A probe's fixed dish antenna is a sandwich: a 12 mm honeycomb core between two metal skins. Design the skin, so that one part serves on both sides.

The dish focuses a 130 mm wave on a feed 420 mm from its vertex. Seen along the axis it is an ellipse, 1,168 x 533 mm. Its surface may stray from the true paraboloid by up to 10 mm.

Three feed legs are potted into the core. Their stems, 13.8 mm across, pass both skins parallel to the axis, 200 mm from it, one on the short axis and the others 120° apart. A cable passes on the short axis too, on the same side as that leg, at 160 mm. The whole dish should stay near 3 kg. Six skins a year.

A tolerance of 10 mm lets me use a sphere, which one template checks everywhere. At 975 mm radius it strays most about 480 mm from the axis, where it is 126 mm deep and the paraboloid 480² / (4 x 420) = 137 mm. Square to the surface that is 9 mm.

For front and back to be the same part, the back skin is simply moved along the axis. The price is a core that thins toward the long tips, to about 0.8 of its depth, since the surface slopes 37° there.

I spin the bowl from 5052 sheet over one former and trim it to the ellipse. Six a year would never pay for press tools. The curved surface is 0.52 m², so at 0.8 mm a skin weighs 0.52 m² x 0.8 mm x 2.68 = 1.11 kg, and the pair takes almost three quarters of the allowance. The core gives the stiffness.

Four 14 mm holes are drilled parallel to the axis, so that legs and cable pass both skins in line.

CAD program (FreeCAD, mm):

```python
"""Dish skin."""

import FreeCAD as App
import Part
from FreeCAD import Vector

DISH_A = 584
DISH_B = 266.5
DISH_T = 0.8
DISH_R = 975  # a sphere within 10 of the paraboloid, at a wavelength of 130
FEED_R, FEED_FOOT_Z, FEED_TURNS = 200, 32.5, (90, 210, 330)
UP = Vector(0, 0, 1)


def drilled(shape, spots, way, d, depth):
    """Plain holes in a face that looks along way."""
    return shape.cut([Part.makeCylinder(d / 2, depth, spot, -way) for spot in spots])


FEED_FEET = [App.Rotation(UP, turn).multVec(Vector(FEED_R, 0, FEED_FOOT_Z)) for turn in FEED_TURNS]
DISH_HOLES = FEED_FEET + [Vector(0, FEED_R - 40, FEED_FOOT_Z)]  # the feed's feet, and its cable


def ball(radius):
    """A sphere about the dish's centre, with its poles and seam clear of the dish."""
    sphere = Part.makeSphere(radius)
    turn = App.Rotation(Vector(1, 0, 0), 90) * App.Rotation(Vector(0, 0, 1), 90)
    sphere.Placement = App.Placement(Vector(0, 0, DISH_R), turn)
    return sphere


outline = Part.Ellipse(Vector(0, 0, 0), DISH_A, DISH_B).toShape()
outline.translate(Vector(0, 0, -30))
p = Part.Face(Part.Wire([outline])).extrude(Vector(0, 0, 260))
p = p.common(ball(DISH_R + DISH_T)).cut(ball(DISH_R))
p = drilled(p, DISH_HOLES, UP, 14, 70)

result = p
Part.show(result)
```
